The lift column of an indoor robot is open at the top and needs a cap, 150 a year, in flame class V-0. Datums are the column's top edge, its rear face and its centre line. The column is of 1.9 mm sheet, 208 mm wide outside and 94.9 mm deep, with parallel sides. A flat plate closes the back: 203 mm wide, rising 113.5 mm to an arch of radius 137.5 with shoulders of radius 39.5. Inside, a beam's front face stands 93 mm ahead, and lift parts reach 44 mm up. M3 nuts wait at both sides, 16 mm up and 8.5 mm ahead, on lugs that toe in by 3° toward the front, and one under the crown, 76 mm ahead. Two M10 aerials point forward, 65 mm to either side and 30 mm up. It bears only its own weight and the aerials.

A hood that is open to the rear and below can be formed in one pull, so it is vacuum formed from V-0 ABS, trimmed, drilled and painted. Its walls are 2 mm.

The rear rim follows the back plate with 0.5 mm of gap. With the wall, that makes the hood 208 mm wide and 116 mm high. The front has to pass the beam: 93 mm, plus 0.6 mm of air and the wall, gives a depth of 95.6 mm.

From rim to front, the sides and crown draw in by 3°. This frees the hood from its mould and lays its sides flat on the lugs. The front edge is rounded by 8 mm.

The draft alone would leave the column open. At the front the hood's sides stand 5 mm inside the column's, whose walls are only 1.9 mm thick, so a slit of up to 3 mm would run along either side, from 36 mm ahead to the front corner. A strip of V-0 ABS, 6 mm high, closes it outside along the foot of each side, bonded on before painting. It starts 10 mm ahead of the rim, where it is 0.5 mm wide, as a thinner end would be hard to cut. It widens to 5 mm at the front and runs round the corner, flush with the column and with the same corner radius of 4.9 mm.

Three 3.4 mm holes take the M3 screws, and two 10.2 mm holes in the front take the aerials.

The part in build123d (millimetres):

```python
"""Column head."""

import math
from build123d import *

LEFT = (1, 0, 0)
FRONT = (0, -1, 0)
SIDES = (1, -1)
UNDER = (Align.CENTER, Align.CENTER, Align.MAX)
CLEAR = {3: 3.4, 4: 4.5, 5: 5.5, 6: 6.6, 8: 9}
SEAM = 0.1
COLUMN_W = 208
COLUMN_REAR = 116
COLUMN_TOP = 1160
HEAD_TOP, HEAD_R, HEAD_SHOULDER, HEAD_EDGE, HEAD_WALL, HEAD_DRAFT = 1276, 140, 42, 8, 2, 3
EDGE_SCREW_Y = 107.5
HEAD_SCREW_Z = 1176
CROWN_SCREW_Y = 40
AERIAL_X, AERIAL_Z, AERIAL_HOLE = 65, 1190, 10.2
BEAM_D = 40
BEAM_Y = 43
BEAM_FRONT = BEAM_Y - BEAM_D / 2
HEAD_FRONT = BEAM_FRONT - HEAD_WALL - 0.6
COLUMN_FRONT, COLUMN_R = BEAM_FRONT - 1.9, 4.9  # outside of the column's sheet, and of its corners
FOOT_H, FOOT_START = 6, 10  # the strips' height, and their start ahead of the rim


def tan(degrees):
    return math.tan(math.radians(degrees))


def sunk(places, depth, over=False):
    return [p * Pos(0, 0, -depth) * Rot(180 * over, 0, 0) for p in places]


def across(s, x, y, z):
    """A place whose z points to the left (1) or right (-1), with y up."""
    return Location(Plane((x, y, z), (0, s, 0), (s, 0, 0)))


def ahead(x, y, z):
    return Location(Plane((x, y, z), LEFT, FRONT))


HEAD_AT = Pos(0, COLUMN_REAR, COLUMN_TOP)
AERIALS = [ahead(s * AERIAL_X, HEAD_FRONT, AERIAL_Z) for s in SIDES]
HEAD_SCREWS = [Pos(s * COLUMN_W / 2, COLUMN_REAR, HEAD_SCREW_Z) * Rot(0, 0, -s * HEAD_DRAFT) * across(s, s * SEAM / 2, EDGE_SCREW_Y - COLUMN_REAR, 0) for s in SIDES]
CROWN_SCREW = Pos(0, COLUMN_REAR, HEAD_TOP) * Rot(HEAD_DRAFT, 0, 0) * Pos(0, CROWN_SCREW_Y - COLUMN_REAR, SEAM / 2)


def drill(places, d, depth, frame=Pos(), sink=0):
    """Holes under these places, in a piece that stands at frame; sink is the diameter of a 90 degree countersink."""
    places = [frame.inverse() * p for p in places]
    with Locations(*sunk(places, -0.5)):
        Cylinder(d / 2, depth + 0.5, align=UNDER, mode=Mode.SUBTRACT)
    if sink:
        with Locations(*places):
            Cone(0, sink / 2, sink / 2, align=UNDER, mode=Mode.SUBTRACT)


def arch(inset, foot):
    """The head's outline from behind, this far inside its rim, down to foot; heights count from the head's lower edge."""
    top = HEAD_TOP - COLUMN_TOP
    with BuildSketch() as outline:
        with Locations((0, top - HEAD_R)):
            Circle(HEAD_R - inset)
        with Locations((0, top - HEAD_R)):
            Rectangle(COLUMN_W - 2 * inset, HEAD_R, align=(Align.CENTER, Align.MIN), mode=Mode.INTERSECT)
        fillet(outline.vertices().group_by(Axis.Y)[-1], HEAD_SHOULDER - inset)
        with Locations((0, top - HEAD_R + 1)):
            Rectangle(COLUMN_W - 2 * inset, top - HEAD_R + 1 - foot, align=(Align.CENTER, Align.MAX))
    return outline.sketch


def head_body(wall, past=0):
    deep = COLUMN_REAR - HEAD_FRONT - wall
    with BuildPart() as body:
        loft([Plane(ahead(0, -y, 0)) * arch(wall + y * tan(HEAD_DRAFT), y * tan(HEAD_DRAFT) - 40) for y in (-past, deep)], ruled=True)
        fillet(body.faces().sort_by(Axis.Y)[0].edges(), HEAD_EDGE - wall)
    return body.part


def foot_strips():
    """The column's outline; what stands out of the hood is a strip along the foot of each side, bonded on."""
    front, rear = COLUMN_FRONT - COLUMN_REAR, -FOOT_START
    with BuildPart() as strips:
        with BuildSketch() as outline:
            with Locations((0, (front + rear) / 2)):
                Rectangle(COLUMN_W, rear - front)
            fillet(outline.vertices().group_by(Axis.Y)[0], COLUMN_R)
        extrude(amount=SEAM + FOOT_H)
    return strips.part


with BuildPart() as head:
    add(head_body(0))
    add(foot_strips())
    add(head_body(HEAD_WALL, 5), mode=Mode.SUBTRACT)
    split(bisect_by=Plane.XY.offset(SEAM))
    drill(AERIALS, AERIAL_HOLE, 3, HEAD_AT)
    drill(HEAD_SCREWS + [CROWN_SCREW], CLEAR[3], 3, HEAD_AT)

result = head.part
```
